- Leads titrant from a pump outlet along a hollow arm to a dosing tip. The user should see air bubbles in it where the arm is open.
- Datum: centre of the outlet's end face, arm running horizontally away.
- Start: square end at the bottom of a socket 8 mm inside the outlet.
- Finish: square end in the tip's socket, 129.5 mm out and 21 mm below the axis, pointing down.
- Both sockets are 3.1 mm across at the bottom, with ferrules made for 3 mm tube.
- In the corner the tube lies over a saddle of 15.35 mm radius, centred 112.5 mm out and 17 mm down.
- Flow 0.7 mL/s; up to 4.2 bar if the tip blocks.
- Acids and alkalis to 1 mol/L, 10 to 30 °C.
- 2,000 a year.

FEP is clear, bears the liquids and can be bent warm, so a cut length of stock tubing does the job.

The ferrules fix the outside at 3 mm. A 0.5 mm wall leaves a 2 mm bore. At 4.2 bar the hoop stress at the bore is 0.42 × (1.5² + 1²) / (1.5² − 1²) = 1.1 MPa, which is small for FEP. At 0.7 mL/s the flow loses only about 3 mbar over the length.

The saddle's 15.35 mm and half the tube make 16.85 mm, so the bend has a centreline radius of 17 mm. It is set warm, so that the tube rests in the arm without pushing on its joints.

The straight runs are 120.5 mm and 4 mm. With the quarter bend of 26.7 mm the tube is about 151 mm long and holds 0.5 mL, which has to be filled when priming.

The model, in build123d:

```python
"""Discharge tube."""

from build123d import *

OUTLET_Y = -10
FITTING_L = 14.5
TUBE_SOCKET = 8
REACH = 154
BEND_R = 17
ARM_Y = OUTLET_Y - FITTING_L
ARM_L = REACH + ARM_Y - BEND_R
TUBE_D = 3
TUBE_WALL = 0.5
TIP_SEAT = 16.5
TIP_SOCKET = 4.5

with BuildPart() as hose:
    with BuildLine(Plane.YZ) as path:
        FilletPolyline((TUBE_SOCKET, 0), (-ARM_L - BEND_R, 0), (-ARM_L - BEND_R, -TIP_SEAT - TIP_SOCKET), radius=BEND_R)
    with BuildSketch(Plane.XZ.offset(-TUBE_SOCKET)):
        Circle(TUBE_D / 2)
        Circle(TUBE_D / 2 - TUBE_WALL, mode=Mode.SUBTRACT)
    sweep(path=path.line)

result = hose.part
```
